Three battery packs stand side by side in the rear of the robot. This part keeps them from sliding forwards and backwards; other parts hold them down.

Measure x rearward from the drive axle, y from the middle and z from the chassis plate's top. That plate is steel and flat here, and carries the weight. Its only holes under the packs are two of 9 mm for castor screws, at x = 265 and y = ±162; the screws come from below and end under the plate's top. Each pack is 255 mm long, 110 mm wide and 150 mm high and weighs 7.4 kg. Together they fill x = 72 to 327 and y = ±165. Foam pads, 12 mm high and squeezed to 2 mm, go at both ends of each pack, centred at z = 15. Two straps cross the packs, with their inner faces at y = ±167. The packs are lifted straight up for service.

In a braking van, all three may push one way with 1 g. Yearly need: 300.

The chassis plate already carries the packs, so the tray only has to locate them. It is a shallow channel, laser-cut and folded from 1.9 mm S235 and welded down. Its side edges cross the two castor holes, so the welds stop short of these.

The two lips stand 259 mm apart inside, which is the pack's 255 mm plus 2 mm of squeezed foam at each end. They are 22 mm high: the pads reach from 9 to 21 mm, above the fold's radius and just below the edge. Higher lips would only lengthen the way out.

At 1 g, 22.2 kg push with 218 N at 15 mm height. Over the lip's 326 mm that is 3,270 / 196 mm³ = 17 N/mm², so thin sheet is enough.

The tray is 326 mm wide, 2 mm narrower than the packs on each side, and leaves 4 mm to the straps.

The part in CadQuery (millimetres):

```python
"""Battery tray. x = 0 is its middle, 199.5 behind the drive axle; z = 0 is the chassis plate's top."""

import cadquery as cq

THIN_T = 1.9
BEND_R = 3
PACK = (255, 110, 150)
PACK_PLAY = 2

half = PACK[0] / 2 + THIN_T + PACK_PLAY
length = 2 * (1.5 * PACK[1] - 2)

inside = (
    cq.Workplane("XY", origin=(0, 0, THIN_T))
    .box(2 * (half - THIN_T), length, 22 - THIN_T, centered=(True, True, False))
    .edges("|Y and <Z")
    .fillet(BEND_R)
)
tray = (
    cq.Workplane("XY")
    .box(2 * half, length, 22, centered=(True, True, False))
    .edges("|Y and <Z")
    .fillet(BEND_R + THIN_T)
    .cut(inside)
)

result = tray
```
